Each load roller of a pallet stacker runs on two 6204 ball bearings, and something must keep their inner rings apart. Otherwise a push on one inner ring from the side reaches the other through the balls of both bearings.

The axle is 20 mm. The bearings' outer rings sit against shoulders in the roller that are 42 mm apart. An inner ring measures 28.6 mm across its outside, and all that lies beyond it turns. Between the bearings the roller's bore is 40 mm.

Side thrust reaches 2.8 kN when the truck turns on the spot under full load. The floor is dry but dusty. There are four rollers on a truck, so 1,200 pieces a year.

The length is the one size that matters: 42 mm, the same as between the outer rings' shoulders, so that neither bearing is pinched.

A bore of 20.2 slides over the axle by hand. The outside is 27, which keeps the spacer 0.8 mm inside the inner ring's edge all round, off the turning outer ring. With 0.5 mm chamfers the end face runs from 21.2 to 26 mm, or 178 mm². At 2.8 kN it sees 16 MPa, so strength does not choose the steel.

Machining does. At 1,200 a year the ring is turned and bored from bar, and free-cutting 11SMnPb30 breaks its chips well in the long bore. The chamfers keep burrs off the bearings' faces. Zinc plating is enough against damp in a dry hall.

The part in FreeCAD (millimetres):

```python
"""Bearing spacer. Stands between a load roller's inner rings, so that a push on one reaches the other without crossing the balls. The floor's side thrust on the roller still crosses them on its way to the links that hold the axle's ends."""

import FreeCAD as App
import Part
from FreeCAD import Vector

AXLE_D = 20
LOAD_W = 70
LOAD_BEARING_W = 14


def spin(profile, arc=360):
    """Revolves corners (radius, z) about z."""
    points = [Vector(r, 0, z) for r, z in profile]
    face = Part.Face(Part.makePolygon(points + points[:1]))
    return face.revolve(Vector(0, 0, 0), Vector(0, 0, 1), arc)


def ring_profile(inner, outer, low, high, edge=0.5):
    """A ring's section between two diameters, with all its edges chamfered."""
    a, b = inner / 2, outer / 2
    return [(a + edge, low), (b - edge, low), (b, low + edge), (b, high - edge), (b - edge, high), (a + edge, high), (a, high - edge), (a, low + edge)]


result = spin(ring_profile(AXLE_D + 0.2, 27, 0, LOAD_W - 2 * LOAD_BEARING_W))
Part.show(result)
```
